One of two halves, parted at x = 0, that enclose a prosthetic thumb's motor and carry its tip. This half is at +x. Mm from the flexion pivot, y out of the back, z to the tip.
- Metal tongue inside: 5.3 thick, y -2.2 to 3, up to z 34. Two 2.2 x 13 tapping screws at y 0, z 20.5 and 26, go through it into the other half.
- Motor: 10 across on y 8.5, up to z 52.5.
- A moving link at x 5.7 to 6.9, 3.6 wide. With the thumb open it runs from (y, z) = (-5.5, 0) by a knee at (3.6, 16) to (12, 56.5); at the full 32° of flexion, from (-4.7, 2.9) by (4.3, 19) to (12.4, 59.5).
- Tip joint: 3 mm pin at (5, 59), heads 6 across, seats at x ±8.9; the tip needs 14.4 between the ears.
- Motor lead: five cores in a 1.6 mm bundle, gripped by a rubber sleeve 2.4 across from z 29 to 33, at (3.75, 2.3).
- A rubber cuff's bead, 1.4 wide, is bonded round it at z 23, leaning 16°.
- 40 N on the tip, 15 beyond its joint.
- Room: 22 wide over both halves, y -6 to 19. 200 a year.

The halves need room for a motor, a link and a lead in a body less than 20 mm wide. Powder-printed PA12 gives thin walls and inner pads without a mould. The joint's hole is reamed afterwards, and the outside is smoothed and painted.

A pad reaches in to x 2.65 and grips the metal tongue. The two screws clamp it there, their heads sunk to x 5.6, so the tip's load goes into the tongue and not into the motor. The motor's room is 10.8 mm wide over both halves. Its back wall runs up to z 52.6, just past the motor's end; a notch from z 44 up would leave the motor's last 8.5 mm bare. The tip's heel starts at z 53.4, 0.8 mm above the wall. The other half, cut from the same body, has this wall too.

The link runs in a wider pocket out to x 7.2, which leaves it 0.3 mm at the side. At full flexion, though, its front edge lies at y 0.6 at z 16, where a straight front wall would stand at y 0.8 and collide with it by 0.2 mm. So that wall's lower edge has a bevel 0.6 mm deep in y and 1.6 mm long in z, which leaves the link 0.3 mm there too. At the tip this pocket's wall becomes an ear 1.7 mm thick with the pin's 3 mm hole.

The lead lies in a channel 1.8 mm wide and 2 mm deep, behind the screws. Below the sleeve only the pad's edge forms it, and the link moves about 1 mm away from the cores. A web on the pad can't part them: this half is pushed on sideways over the link, whose front edge lies at y 2.6 at z 20, so a web out to y 4.2 would hit it by 1.6 mm. The cores are therefore bonded to the tongue from z 17 to 28 with neutral-cure silicone. The bead stays within the channel's 1.8 by 2 mm, so it keeps off the pad's grip and ends 1 mm short of the link. It must cure before this half goes on, and is cut away when the motor is changed. The lead's sleeve sits in a 2.2 mm seat and is squeezed by 0.2 mm, so a pull does not reach the motor. A groove 1.6 mm wide and 0.8 mm deep takes the cuff's bead.

CAD program (FreeCAD, mm):

```python
"""Thumb shell back."""

import math

import FreeCAD as App
import Part
from FreeCAD import Vector

PIVOT = 3
TIP_PIVOT = (5, 59)
THUMB_AXIS = 8.5
EAR_W = 5.3
TONGUE = (-2.2, 3, 34)
SHELL_SCREWS = (20.5, 26)
GRIP_AT = (3.75, 2.3, 29)
GRIP_L = 4
GRIP_SEAT = 2.2
CHANNEL = (1.8, 2)
CHANNEL_Y = 2.85
SHELL_SEAT = 5.6
THUMB_GAP = 14.4
THUMB_W = 17.8
THUMB_HEAD = 6
THUMB_SHELL = [(16, 9.4, -4, 16.3, 3), (23, 9.6, -4.2, 17, 2.9), (32, 9.8, -4.2, 17.4, 2.8), (44, 9.6, -2.9, 16.3, 3), (55, 9.4, -1.4, 15.5, 3.8), (65, 9.2, -1, 14.5, 4)]
BEAD_Z = 23.2
BEAD_LEAN = 16
BEAD_W = 1.4
BEAD_DEPTH = 0.8

YZ = App.Placement(Vector(0, 0, 0), App.Rotation(Vector(1, 1, 1), 120))
BEAD = App.Placement(Vector(0, 0, BEAD_Z), App.Rotation(Vector(1, 0, 0), -BEAD_LEAN))


def bore(at, d, depth):
    """A drilled hole along x."""
    return Part.makeCylinder(d / 2, depth, Vector(*at), Vector(1, 0, 0))


def outline(*corners):
    """A closed wire through corners (x, y) or (x, y, radius)."""
    points = [Vector(c[0], c[1], 0) for c in corners]
    turns = []
    for i, c in enumerate(corners):
        p = points[i]
        if len(c) == 2:
            turns.append((p,))
            continue
        a = (points[i - 1] - p).normalize()
        b = (points[(i + 1) % len(points)] - p).normalize()
        half = a.getAngle(b) / 2
        reach = c[2] / math.tan(half)
        middle = (a + b).normalize() * (c[2] / math.sin(half) - c[2])
        turns.append((p + a * reach, p + middle, p + b * reach))
    edges = []
    for a, b in zip(turns[-1:] + turns[:-1], turns):
        edges.append(Part.LineSegment(a[-1], b[0]).toShape())
        if len(b) > 1:
            edges.append(Part.Arc(*b).toShape())
    return Part.Wire(edges)


def across(wire, x, width):
    """An outline of (y, z) corners, extruded along x."""
    face = Part.Face(wire).transformed(YZ.toMatrix())
    return face.translated(Vector(x, 0, 0)).extrude(Vector(width, 0, 0))


def section(z, half, y0, y1, n, mid, count):
    """The points of a closed outline at height z; n: 2 an ellipse, 6 nearly square."""
    points = []
    for side, high in ((1, y1 - mid), (-1, y0 - mid)):
        fine = []
        for k in range(401):
            angle = math.radians(k * 180 / 400)
            c, s = math.cos(angle), math.sin(angle)
            rise = abs(s) ** (2 / n) if 0 < k < 400 else 0
            fine.append(Vector(side * half * math.copysign(abs(c) ** (2 / n), c), mid + high * rise, z))
        run = [0]
        for a, b in zip(fine, fine[1:]):
            run.append(run[-1] + (b - a).Length)
        i = 0
        for k in range(count):
            s = run[-1] * k / count
            while run[i + 1] <= s:
                i += 1
            points.append(fine[i] + (fine[i + 1] - fine[i]) * ((s - run[i]) / (run[i + 1] - run[i])))
    start = count // 2 - 1
    return points[start:] + points[:start]


def hoop(points):
    curve = Part.BSplineCurve()
    curve.interpolate(Points=points, PeriodicFlag=True, Parameters=[float(i) for i in range(len(points) + 1)])
    return Part.Wire([curve.toShape()])


def even(rows, count):
    """Rows at even steps, on curves that pass through the given ones and never overshoot them."""
    steps = [math.hypot(b[0] - a[0], max(abs(v - u) for u, v in zip(a[1:4], b[1:4]))) for a, b in zip(rows, rows[1:])]
    rates = [[(v - u) / h for u, v in zip(a, b)] for a, b, h in zip(rows, rows[1:], steps)]
    slopes = [rates[0]]
    for a, b in zip(rates, rates[1:]):
        slopes.append([2 * p * q / (p + q) if p * q > 0 else 0 for p, q in zip(a, b)])
    slopes.append(rates[-1])
    out = []
    for i in range(count):
        s, k = i * sum(steps) / (count - 1), 0
        while k < len(steps) - 1 and s > steps[k]:
            s, k = s - steps[k], k + 1
        t, h = s / steps[k], steps[k]
        out.append([(1 + 2 * t) * (1 - t) ** 2 * a + t * (1 - t) ** 2 * h * p + t * t * (3 - 2 * t) * b + t * t * (t - 1) * h * q for a, b, p, q in zip(rows[k], rows[k + 1], slopes[k], slopes[k + 1])])
    return out


def digit(rows, wall=0.0, count=12, steps=16):
    """A smooth symmetric solid along z through rows z, half width, y0, y1, fullness; with wall, the room inside it."""
    rows = even([(z, half, y0, y1, n, (y0 + y1) / 2) for z, half, y0, y1, n in rows], steps)
    wires = []
    for k, r in enumerate(rows):
        a, b = rows[max(k - 1, 0)], rows[min(k + 1, steps - 1)]
        half, y0, y1 = [r[i] + side * wall * math.hypot(1, (b[i] - a[i]) / (b[0] - a[0])) for i, side in ((1, -1), (2, 1), (3, -1))]
        wires.append(hoop(section(r[0], half, y0, y1, r[4], r[5], count)))
    return Part.makeLoft(wires, True, False, False, 8)


def cuff_bead(width, depth):
    """The gaiter's cuff has a bead, which is stretched and bonded into a groove round the thumb's shells."""
    bead = Part.makeBox(28, 28, width, Vector(-14, THUMB_AXIS - 2 - 14, -width / 2))
    return bead.transformed(BEAD.toMatrix()).cut(digit(THUMB_SHELL, depth))


y, z = TIP_PIVOT

# ears for the tip, and the back wall's top edge between the motor's end and the tip's heel
lines = Part.makePolygon([
    Vector(0, y - 4.3, z),
    Vector(0, -8, z - 6),
    Vector(0, -8, 0),
    Vector(0, 20, 0),
    Vector(0, 20, z - 6.4),
    Vector(0, y + 5.3, z - 6.4),
])
c = math.sqrt(0.5)
heel = Part.Arc(Vector(0, y + 5.3, z - 6.4), Vector(0, y + 5.3 - c, z - 5.4 - c), Vector(0, y + 4.3, z - 5.4))
rise = Part.LineSegment(Vector(0, y + 4.3, z - 5.4), Vector(0, y + 4.3, z))
ear = Part.Arc(Vector(0, y + 4.3, z), Vector(0, y, z + 4.3), Vector(0, y - 4.3, z))
profile = Part.Wire(lines.Edges + [heel.toShape(), rise.toShape(), ear.toShape()])
shell = digit(THUMB_SHELL).common(Part.Face(profile).extrude(Vector(12, 0, 0)))

# room for the links, with a bevel at the foot of its front wall for full flexion
rows = [(15, -0.4, 7.8), (17.6, 1.1, 8.2), (46, 6.5, 13), (z + 6, 6.5, 14.2)]
corners = [(high, height) for height, low, high in rows] + [(low, height) for height, low, high in reversed(rows)]
links = across(outline(*corners), -THUMB_GAP / 2, THUMB_GAP)

# room for tongue, motor and lead
wires = []
for height, low in ((15, TONGUE[0]), (TONGUE[2] + 1, TONGUE[0]), (z - 4, 0.4)):
    wire = outline((-5.4, low, 2.6), (5.4, low, 2.6), (5.4, THUMB_AXIS + 5.6, 3.5), (-5.4, THUMB_AXIS + 5.6, 3.5))
    wires.append(wire.translated(Vector(0, 0, height)))
motor = Part.makeLoft(wires, True, True)

tip = Part.makeBox(THUMB_GAP, 30, 20, Vector(-THUMB_GAP / 2, y - 15, z - 6))
room = links.fuse(motor).fuse(tip).removeSplitter()

# pads that grip the frame's tongue, rooted in the front wall
foot = TONGUE[0] - 1
pad = across(outline((foot, 17.5), (1.6, 17.5), (2.8, 24), (2.8, 29), (foot, 29)), EAR_W / 2, 2.95)

# clamps the sleeve of the motor's lead on the tongue
clamp = Part.makeBox(2.85, GRIP_SEAT + 1.6, GRIP_L + 2, Vector(EAR_W / 2, GRIP_AT[1] - (GRIP_SEAT + 1.6) / 2, GRIP_AT[2] - 1))
sleeve = Part.makeBox(GRIP_SEAT, GRIP_SEAT, GRIP_L + 0.2, Vector(EAR_W / 2, GRIP_AT[1] - GRIP_SEAT / 2, GRIP_AT[2] - 0.1))

# channel for the lead's five cores, behind the screws and through the clamp; below the clamp they are bonded to the tongue, as a web could not pass the link
r = CHANNEL[0] / 2
bend = r * math.tan(math.atan2(CHANNEL_Y - GRIP_AT[1], GRIP_AT[2] - SHELL_SCREWS[1]) / 2)
channel = across(outline(
    (CHANNEL_Y - r, THUMB_SHELL[0][0]),
    (CHANNEL_Y + r, THUMB_SHELL[0][0]),
    (CHANNEL_Y + r, SHELL_SCREWS[1] + bend, r),
    (GRIP_AT[1] + r, GRIP_AT[2] + bend),
    (GRIP_AT[1] + r, TONGUE[2] + 1),
    (GRIP_AT[1] - r, TONGUE[2] + 1),
    (GRIP_AT[1] - r, GRIP_AT[2] - bend, r),
    (CHANNEL_Y - r, SHELL_SCREWS[1] - bend),
), EAR_W / 2, CHANNEL[1])
grip = pad.fuse(clamp).removeSplitter().cut(sleeve).cut(channel)

# the room leaves the grip standing and opens into the seats of the screws
room = room.cut(grip)
for height in SHELL_SCREWS:
    room = room.fuse(bore((SHELL_SEAT, 0, height), 4.5, 6))
shell = shell.cut(room.removeSplitter())

shell = shell.cut(bore((-12, y, z), PIVOT, 24))
shell = shell.cut(bore((THUMB_W / 2, y, z), THUMB_HEAD + 0.4, 2))
shell = shell.cut(cuff_bead(BEAD_W + 0.2, BEAD_DEPTH))
for height in SHELL_SCREWS:
    shell = shell.cut(bore((0, 0, height), 2.4, 10))

result = shell
Part.show(result)
```
